Each battery bay of a cargo drone is shut by a door that crews open by hand at every pack change; 600 doors are made a year. The bay's mouth lies between floor and roof lips 106.5 apart and walls whose outer faces are 157 apart; take the middle of its lower edge as datum. A strip hinge on the left is riveted at x = −69.7, 17.25, 53.25 and 89.25 up. Two spring bolts on the right, 27 and 79 up, have cases from x = 44 to 72, 21 high, with knobs reaching in to x = 34, or to 26 when drawn, and 3 mm rivets at x = 51, 7.5 below each bolt, and x = 65, 7.5 above. They shoot into wall ears 12 high and 1.5 thick at the right edge. A 4.25 kg pack may lean on it, and needs air.

A leaning pack presses with 42 N, so a flat sheet of 1.5 mm is enough. I cut it by laser from 5052-H32 and powder coat it for handling and weather. There is nothing to bend.

It is 157 mm wide, flush with the walls, and 104.5 high, which leaves 1 mm to each lip so that it swings without scraping. Two notches in the right edge, 14 mm high and 2.5 deep, pass round the ears with 1 mm to spare, and the bolts then slide straight through them.

Eight level slots, 5 mm wide, open about 18 cm² for air. On the left all four are 53 mm long. On the right, the two that share their height with the bolts stop at x = 27, short of the knobs, which overhang them by 1 mm only while drawn. The two between them run on to 64. Seven 3.2 mm holes take the rivets of hinge and bolts.

The part in build123d (millimetres):

```python
"""Door, drawn flat: from the middle of the mouth's lower edge x runs to the right, y up and z outward."""

from build123d import *

SMALL_RIVET_HOLE = 3.2
SHEET = 1.5
BAY_H = 106.5
BAY_HALF = 77
DOOR_GAP, DOOR_SLOT_W = 1, 5
DOOR_SLOTS = [(-54, -1, z) for z in (22, 43, 64, 85)] + [(6, 27, 22), (6, 64, 43), (6, 64, 64), (6, 27, 85)]
KNUCKLE_R = 2.2
HINGE_RIVETS, HINGE_RIVET_OUT = (-36, 0, 36), 11
LATCH_Z = (27, 79)
LATCH_RIVETS = [(51, -7.5), (65, 7.5)]
EAR_HALF = 6


def cut_circles(points, d, mode=Mode.SUBTRACT):
    """Round holes in the sketch in hand."""
    with Locations(*points):
        Circle(d / 2, mode=mode)


HINGE_AXIS = (-BAY_HALF - SHEET - KNUCKLE_R, -SHEET - KNUCKLE_R, BAY_H / 2)  # the hinge's pin as mounted: x to the right, -y outward, z up; only its x is used here
DOOR_HINGE_RIVETS = [(HINGE_AXIS[0] + HINGE_RIVET_OUT, BAY_H / 2 + z) for z in HINGE_RIVETS]
DOOR_LATCH_RIVETS = [(x, z + dz) for z in LATCH_Z for x, dz in LATCH_RIVETS]

with BuildPart() as door:
    with BuildSketch():
        with Locations((0, BAY_H / 2)):
            RectangleRounded(2 * (BAY_HALF + SHEET), BAY_H - 2 * DOOR_GAP, 2)
        with Locations(*[(BAY_HALF + SHEET, z) for z in LATCH_Z]):
            Rectangle(2 * (SHEET + DOOR_GAP), 2 * (EAR_HALF + DOOR_GAP), mode=Mode.SUBTRACT)
        for start, end, z in DOOR_SLOTS:
            with Locations(((start + end) / 2, z)):
                SlotOverall(end - start, DOOR_SLOT_W, mode=Mode.SUBTRACT)
        cut_circles(DOOR_HINGE_RIVETS + DOOR_LATCH_RIVETS, SMALL_RIVET_HOLE)
    extrude(amount=SHEET)

result = door.part
```
